Datum: the changer's axis; 0° is the front, angles run anticlockwise from above, in the open position.

- Job: turn 16.6° anticlockwise to push three 8 mm balls inward, and hold them without power.
- Balls at 0, 120 and 240°: centres 32 mm from the axis when open, 29.3 mm at full stroke. The tool stops them 0.2 mm earlier; that must load each with about 1,000 N.
- Runs round a 65.2 mm track, in a slot 4.95 mm high.
- Driven by an 8 mm roller on a crank: axis 52 mm out at 180°, throw 7.5 mm, turning from 80° through 0° to -102°.
- Felt wipes its edge at radius 38.2 mm, from 142 to 151° and from 209 to 218°, throughout the swing.
- Carries a 3 x 3 mm magnet facing outward, 68 mm from the axis.
- Room: radius 39.1 mm, but 38.7 mm beside the felt; 34 mm wide at the drive.
- Greased; 400 a year.

The ring has to be cam and spring at once, so it is 440C at 58 HRC. A laser blank is milled and hardened, its inside is wire eroded, and faces and raceways are ground. That asks for one thickness, 4.8 mm, which leaves 0.15 mm of play in the slot.

Each ball meets two flats. The steep one moves it 2.1 mm; the second moves it 0.6 mm and flattens to 4°, where greased steel at a friction of 0.1 holds itself, since tan 4° is 0.07. Raceways of R4.3, 0.3 mm deep, spread the ball's load.

Two spans are slimmed to 3.1 mm so that 0.2 mm of stretch gives roughly the load asked for; this is to be tested. The lever side stays round at R38.2 from 122 to 232°, so the felt never leaves it.

The roller's slot is 8.1 mm wide and runs from 39.5 to 59 mm, about 1 mm beyond the roller at each end.

The model, in CadQuery:

```python
"""Cam ring."""

from math import asin, atan2, cos, degrees, radians, sin
import cadquery as cq

FACE_Z = 49.45  # coupling face


def polar(radius, angle, centre=(0, 0)):
    return centre[0] + radius * cos(radians(angle)), centre[1] + radius * sin(radians(angle))


CUP_BORE = 56
CUP_DEPTH = 12
BALL_D = 8
BALL_ANGLES = (0, 120, 240)
BALL_Z = FACE_Z - CUP_DEPTH / 2
BALL_OPEN = (CUP_BORE + BALL_D) / 2
BALL_STROKE = 2.7
BALL_SPARE = 0.1
CRANK_AT = (-52, 0)
THROW = 7.5
CRANK_OPEN = 80
CRANK_PIN_AT = polar(THROW, CRANK_OPEN, CRANK_AT)
ROLLER_D = 8
RING_R = 38.2
BAND_R = 36
RING_T = 4.8
RECESS_PLAY, RECESS_R = 0.3, 4.4
LIFT_RAMP, LOCK_RAMP = 30, 4  # the last ramp locks itself
RACE_R, RACE_DEPTH = 4.3, 0.3  # a raceway that fits the ball is ground along each ramp, and ends clear of the locked ball
RING_Z = BALL_Z - RING_T / 2
LEVER_WAY, LEVER_L, LEVER_W, LEVER_TIP = degrees(atan2(CRANK_PIN_AT[1], CRANK_PIN_AT[0])), 68, 16, 6
SWING = 180 - degrees(asin(THROW / CRANK_AT[0])) - LEVER_WAY
RACES = [(-SWING - LOCK_RAMP, (BALL_OPEN - BALL_STROKE) * cos(radians(LOCK_RAMP)) + BALL_D / 2, -0.5, 6.2),  # normal, distance of the floor, from, to
         (-LIFT_RAMP, (BALL_OPEN + BALL_SPARE) * cos(radians(LIFT_RAMP)) + BALL_D / 2, 11.2, 14.7)]
GUIDE_FROM, GUIDE_TO, GUIDE_W = 39.5, 59, ROLLER_D + 0.1
MAGNET_L = 3
MAGNET_HOLE = 3.1


def rounded_polygon(corners):
    points = [(x, y) for x, y, _ in corners]
    shape = cq.Sketch().polygon(points + points[:1])
    for x, y, radius in corners:
        shape = shape.reset().vertices(cq.NearestToPointSelector((x, y, 0))).fillet(radius)
    return shape.reset()


def corners_of(sides):
    """Each side is its normal, its distance from the axis, and the radius to the next."""
    sides = [(radians(way), far, radius) for way, far, radius in sides]
    return [((p * sin(b) - q * sin(a)) / sin(b - a), (q * cos(a) - p * cos(b)) / sin(b - a), radius)
            for (a, p, radius), (b, q, _) in zip(sides, sides[1:] + sides[:1])]


def cam_corners():
    """Corners (x, y, radius) of the ring's inside: bore, locking ramp, lifting ramp and recess for each ball."""
    (lock_way, lock), (lift_way, lift) = [(way, floor - RACE_DEPTH) for way, floor, *_ in RACES]
    recess = [(way, BALL_OPEN * cos(radians(way)) + BALL_D / 2 + RECESS_PLAY, radius) for way, radius in ((-50, RECESS_R), (50, 1))]
    lobe = [(-108, lock, lock), (lock_way, lock, 5), (lift_way, lift, 0.5), *recess]
    return corners_of([(a + way, far, radius) for a in BALL_ANGLES for way, far, radius in lobe])


def guide_corners():
    """Corners of the roller's guide, with the lever along x."""
    ends = (GUIDE_FROM, -1), (GUIDE_TO, -1), (GUIDE_TO, 1), (GUIDE_FROM, 1)
    return [(far, side * GUIDE_W / 2, ROLLER_D / 2) for far, side in ends]


def plate(corners):
    return cq.Workplane("XY", origin=(0, 0, RING_Z)).placeSketch(rounded_polygon(corners)).extrude(RING_T)


def ring_blank():
    """Two slim spans, and a full, round one that carries the lever and passes the wipers."""
    hoop = [(-34, BAND_R, 20), (24, BAND_R, BAND_R), (88, BAND_R, 18), (122, RING_R, RING_R), (232, RING_R, 15), (266, BAND_R, BAND_R)]
    taper = [(0, LEVER_W / 2), (GUIDE_TO, LEVER_W / 2), (LEVER_L, LEVER_TIP / 2)]
    lever = (
        cq.Workplane("XY", origin=(0, 0, RING_Z))
        .polyline([(x, -y) for x, y in taper] + taper[::-1])
        .close()
        .extrude(RING_T)
    )
    blank = plate(corners_of([(way - LEVER_WAY, far, radius) for way, far, radius in hoop])).union(lever)
    # root, shoulders and tip of the lever
    for place, radius in ((">>X[-3]", 6), (">>X[-2]", 8), (">>X[-1]", 1)):
        blank = blank.edges("|Z").edges(place).fillet(radius)
    return blank


magnet = cq.Workplane("YZ", origin=(LEVER_L, 0, BALL_Z)).circle(MAGNET_HOLE / 2).extrude(-MAGNET_L)

ring = (
    ring_blank()
    .cut(plate(guide_corners()))
    .cut(magnet)
    .rotate((0, 0, 0), (0, 0, 1), LEVER_WAY)
    .cut(plate(cam_corners()))
)
for way, floor, start, end in RACES:
    race = cq.Workplane("ZX", origin=(floor - RACE_R, start, BALL_Z)).circle(RACE_R).extrude(end - start)
    for a in BALL_ANGLES:
        ring = ring.cut(race.rotate((0, 0, 0), (0, 0, 1), a + way))

result = ring
```
